Design the output member of a steering servo, 20,000 a year. Heights are from the lower bearing's underside.

- Lower bearing: 6 x 10 x 2.5, from 0. A fixed spigot holds its inner ring; your part takes the outer.
- Upper bearing: 6 x 10 x 3, from 7.1, outer ring fixed in the case. Allow 0.1 end play at each.
- Driving pinion: 13 teeth, module 0.5, 20 degrees, shift +0.5, centres 11.15, teeth from 1.6 to 4.8. A wheel of radius 7.64 turns above it on the same axis, from 4.8 to 6.6. The ratio is 31:13.
- Case: stay within radius 8.3. The roof's top is at 11.0, with a 6.2 opening.
- Stops: two case lugs from 4.7 up, outside radius 5.1, faces 1.0 past the axis towards the pinion, must end travel at ±90 degrees.
- Sensor coupler: 4.8 x 3.8 x 3, corner radius 1.3, from 2.6. At mid-travel its 4.8 side runs towards the pinion.
- Horn: 23-tooth spline, 5.9 across, up to 14.5, M3 screw.

Stall is 0.91 N m, with 46 N sideways at the top.

Wheel, dog, journal and spline all carry the stall torque, so I make them one piece. Turned from bar, it would waste most of a 17 mm blank and still need milling. At 20,000 a year a metal-injection mould pays: 420 stainless comes out with spline, dog and pockets. The thread is tapped, the teeth are hobbed, and the bearing seats are ground after hardening.

The 31 teeth have a tip diameter of 16.3 mm, inside the 8.3 mm radius. The dog is 2 mm wide and ends at radius 6.7. The tooth roots lie at 7.03, so the hob passes it.

A 6.5 mm collar clears the wheel beside it by 0.26 mm and stops 0.1 below the upper bearing. The journal is 5.995 mm and the spline 5.9, so the bearing slides on over the spline. The lower bearing presses into a recess under the wheel, with the coupler's pocket above it. The M3 thread is 5 mm deep, and 1.6 mm of metal remains between its drill point and that pocket.

The model, in build123d:

```python
"""Output gear, built up from the lower bearing's underside at z = 0, with the driving pinion towards +X.

The constants ending in _Z and _TOP count from 18 mm below that underside; OUTPUT_Z is taken off them.
"""

import math
from build123d import *

DRAFT = 0.5
MESH_4 = (0.5, 13, 31, 0.5, -0.2, 0.01)  # spread, so that the third wheel clears the output's collar
PRESSURE_ANGLE = 20


def wheel_of(mesh):
    return mesh[0], mesh[2], mesh[4], mesh[5]


def tip_d(gear):
    module, teeth, shift, _ = gear
    return module * (teeth + 2 + 2 * shift)


def root_d(gear):
    module, teeth, shift, _ = gear
    return module * (teeth - 2.5 + 2 * shift)


LEAD_IN = 0.3
ROOT_R = 0.3
BOSS_Z = 25.1
UPPER_BEARING, LOWER_BEARING = (6, 10, 3), (6, 10, 2.5)
RING_T = 0.55
RING_RELIEF = 0.1
SEAT_PRESS = 0.005
JOURNAL_PLAY = 0.005
OUTPUT_END_PLAY = 0.2  # half at each bearing; closing the case never preloads them
STOP_W, STOP_R, STOP_H = 2, 6.7, 2.2  # the dog on the output wheel: width, reach and height
OUTPUT_Z, OUTPUT_T, COLLAR_D = 18, 4.4, 6.5
COLLAR_TOP = BOSS_Z - OUTPUT_END_PLAY / 2
JOURNAL_D = UPPER_BEARING[0] - JOURNAL_PLAY
SPLINE_TOP, SPLINE_Z, SPLINE_D, SPLINE_TEETH = 32.5, 28.4, 5.9, 23  # 23-tooth servo horn spline
SPLINE_ROOT_D, SPLINE_LAND, SPLINE_FACE_D, SPLINE_CHAMFER = 5.2, 0.1, 5, 0.6
HORN_THREAD = 3
HORN_DEPTH = 5
HORN_DRILL = 2.5
HORN_DRILL_DEPTH = 6.5
HORN_SINK_D = 3.3
DRILL_POINT = HORN_DRILL / 2 / math.tan(math.radians(118 / 2))
COUPLER_Z, COUPLER_H = OUTPUT_Z + LOWER_BEARING[2] + RING_RELIEF, 3
SLOT_L, SLOT_W, SLOT_R, COUPLER_WALL, COUPLER_PRESS = 3.2, 2.2, 0.5, 0.8, 0.08


def polar(radius, angle):
    return radius * math.cos(angle), radius * math.sin(angle)


def half_tooth(gear, radius):
    """Half the angle that an involute tooth spans at a radius."""
    module, teeth, shift, backlash = gear
    pressure = math.radians(PRESSURE_ANGLE)
    base = module * teeth / 2 * math.cos(pressure)
    thickness = module * (math.pi / 2 + 2 * shift * math.tan(pressure)) - backlash
    local = math.acos(min(base / radius, 1))
    return thickness / (module * teeth) + math.tan(pressure) - pressure - math.tan(local) + local


def gear_outline(gear):
    """Involute teeth, the first on +X."""
    module, teeth, *_ = gear
    root, tip, pitch = root_d(gear) / 2, tip_d(gear) / 2, 2 * math.pi / teeth
    start = max(root, module * teeth / 2 * math.cos(math.radians(PRESSURE_ANGLE)))
    start = start if start - root > module / 10 else root
    radii = [start + (tip - start) * (k / 4) ** 1.5 for k in range(5)]
    with BuildSketch() as outline:
        with BuildLine():
            for k in range(teeth):
                at, foot = k * pitch, half_tooth(gear, start)
                rising, falling = ([polar(r, at + side * half_tooth(gear, r)) for r in radii] for side in (-1, 1))
                if start > root:
                    Line(polar(root, at - foot), rising[0])
                    Line(falling[0], polar(root, at + foot))
                Spline(*rising)
                ThreePointArc(rising[-1], polar(tip, at), falling[-1])
                Spline(*falling)
                ThreePointArc(polar(root, at + foot), polar(root, at + pitch / 2), polar(root, at + pitch - foot))
        make_face()
    return outline.sketch


def spline_points():
    pitch, land = 2 * math.pi / SPLINE_TEETH, SPLINE_LAND / SPLINE_D
    corners = [(SPLINE_D / 2, -land), (SPLINE_D / 2, land), (SPLINE_ROOT_D / 2, pitch / 2 - land), (SPLINE_ROOT_D / 2, pitch / 2 + land)]
    return [polar(r, k * pitch + a) for k in range(SPLINE_TEETH) for r, a in corners]


def stop_outline():
    """The dog on the output wheel, which points to -X at neutral."""
    with BuildSketch() as outline:
        with Locations((-STOP_R, 0)):
            RectangleRounded(STOP_R - COLLAR_D / 2 + 2 * ROOT_R, STOP_W, ROOT_R, align=(Align.MIN, Align.CENTER))
    return outline.sketch


def coupler_outline(wall):
    with BuildSketch() as outline:
        RectangleRounded(SLOT_L + 2 * wall, SLOT_W + 2 * wall, SLOT_R + wall)
    return outline.sketch


def coupler_funnel(z, wall, depth):
    """The two end sections of a lead-in at 45 degrees, whose mouth lies at z."""
    return [level(z + step) * coupler_outline(wall - step) for step in (0, depth)]


def level(z):
    return Plane.XY.offset(z)


def output_profile():
    """Radius and height of the shaft above the wheel: collar, bearing journal, spline."""
    collar, journal, spline = COLLAR_D / 2, JOURNAL_D / 2, SPLINE_D / 2
    shoulder, start, top = COLLAR_TOP - OUTPUT_Z, SPLINE_Z - OUTPUT_Z, SPLINE_TOP - OUTPUT_Z
    return [(collar, OUTPUT_T), (collar, shoulder), (journal, shoulder), (journal, start - LEAD_IN), (spline, start), (spline, top - SPLINE_CHAMFER), (SPLINE_FACE_D / 2, top)]


top = SPLINE_TOP - OUTPUT_Z
_, outside, width = LOWER_BEARING
with BuildPart() as gear:
    with BuildSketch(Plane.XZ):
        Polygon((0, OUTPUT_T), *output_profile(), (0, top), align=None)
    revolve(axis=Axis.Z)
    with BuildSketch(level(top)):
        Circle(SPLINE_D)
        Polygon(*spline_points(), align=None, mode=Mode.SUBTRACT)
    extrude(amount=SPLINE_Z - SPLINE_TOP, mode=Mode.SUBTRACT)
    extrude(gear_outline(wheel_of(MESH_4)), amount=OUTPUT_T)
    extrude(level(OUTPUT_T) * stop_outline(), amount=STOP_H, taper=DRAFT)

    # Thread for the horn screw
    with BuildSketch(Plane.XZ):
        thread, core, drilled = HORN_THREAD / 2, HORN_DRILL / 2, top - HORN_DRILL_DEPTH
        Polygon((0, top), (HORN_SINK_D / 2, top), (thread, top - HORN_SINK_D / 2 + thread), (thread, top - HORN_DEPTH), (core, top - HORN_DEPTH), (core, drilled), (0, drilled - DRILL_POINT), align=None)
    revolve(axis=Axis.Z, mode=Mode.SUBTRACT)

    # Seat of the lower bearing and pocket for the coupler
    with BuildSketch(Plane.XZ):
        seat, relief = (outside - SEAT_PRESS) / 2, outside / 2 - RING_T
        Polygon((0, 0), (seat + LEAD_IN / 2, 0), (seat, LEAD_IN), (seat, width), (relief, width), (relief, width + RING_RELIEF), (0, width + RING_RELIEF), align=None)
    revolve(axis=Axis.Z, mode=Mode.SUBTRACT)
    extrude(level(COUPLER_Z - OUTPUT_Z) * coupler_outline(COUPLER_WALL - COUPLER_PRESS / 2), amount=COUPLER_H, mode=Mode.SUBTRACT)
    loft(coupler_funnel(COUPLER_Z - OUTPUT_Z, COUPLER_WALL + LEAD_IN, 2 * LEAD_IN), ruled=True, mode=Mode.SUBTRACT)

result = gear.part
```
